A machinery moving skate needs a removable outer wall for each wheel bay, 600 a year, that carries the outer ends of two fixed axles. Measured from the middle of the wall at floor level, the axle ends are 50 mm in diameter, at 70 mm either side and 67.5 mm up. Posts at 193.5 mm either side take three M12 screws each, at heights of 36, 80 and 124 mm, and a 12 mm dowel at 102 mm. Two M12 tie bolts pass at mid-length, 27 and 138 mm up. Round each axle end a 12 mm steel boss, which takes the axle's keeper, is welded to the wall's outer face. The end plates' inner faces stand 206 mm from the middle, and a cover rests at 158 mm. On a poor floor one axle end may press up with 47 kN while the other is unloaded. Floor clearance must be at least 7 mm, among dust and oil.

The wall has to be strong at the axle holes and come off without a fight. I take 12 mm S355, laser-cut, with the axle and dowel holes bored together after the bosses are welded on, so that their distances hold.

It is 144 mm high, from 14 mm above the floor to the cover. With 47 kN on one axle, the nearer post carries 32 kN, and the moment at the hole is 32 kN × 123.5 mm = 4.0 kN m. The net section there has a modulus of about 31,000 mm³, so the stress is near 128 MPa.

The length of 411 mm leaves 0.5 mm at each end plate, so the wall slides out sideways. Axle and dowel holes have a 0.5 mm lead-in on the inner face, where they meet axles and dowels. Screws and tie bolts get 13.5 mm clearance holes, because the dowels do the locating.

CAD program (CadQuery, mm):

```python
"""Side plate. It comes off outward, and leaves wheels, gear case and gears open to a straight driver.

It is drawn lying on its inner face, z = 0: x runs along the wall from its middle, y up from the floor."""

import cadquery as cq

PLATE = 12
HALF_LENGTH = 218
FRAME_BOTTOM = 14
FRAME_TOP = 158
BAY_END = HALF_LENGTH - PLATE
POST = 25
SIDE_PLAY = 0.5
POST_Y, POST_SCREWS, POST_DOWEL_Z = BAY_END - POST / 2, (36, 80, 124), 102
SIDE_DOWEL = (12, 30)
LEAD_IN = 0.5
WHEEL_D = 135
AXLE_Y, AXLE_Z = 70, WHEEL_D / 2  # the wheels of a side stand as close as they can, so that they scrub little in a turn
AXLE_HEAD_D = 50
TIES = [(0, 27), (0, 138)]
CLEARANCE = {3: 3.4, 4: 4.5, 5: 5.5, 6: 6.6, 8: 9, 10: 11, 12: 13.5}

AXLE_HOLES = [(-AXLE_Y, AXLE_Z), (AXLE_Y, AXLE_Z)]
SIDE_SCREWS = [(s * POST_Y, z) for s in (1, -1) for z in POST_SCREWS]
SIDE_DOWELS = [(-POST_Y, POST_DOWEL_Z), (POST_Y, POST_DOWEL_Z)]

plate = (
    cq.Workplane("XY")
    .box(2 * (BAY_END - SIDE_PLAY), FRAME_TOP - FRAME_BOTTOM, PLATE, centered=(True, False, False))
    .translate((0, FRAME_BOTTOM, 0))
)

# holes with a lead-in at the inner face
plate = (
    plate.faces(">Z")
    .workplane(origin=(0, 0, 0))
    .pushPoints(AXLE_HOLES)
    .hole(AXLE_HEAD_D)
    .pushPoints(SIDE_DOWELS)
    .hole(SIDE_DOWEL[0])
    .faces("<Z")
    .edges("%CIRCLE")
    .chamfer(LEAD_IN)
)

plate = (
    plate.faces(">Z")
    .workplane(origin=(0, 0, 0))
    .pushPoints(SIDE_SCREWS + TIES)
    .hole(CLEARANCE[12])
)

result = plate
```
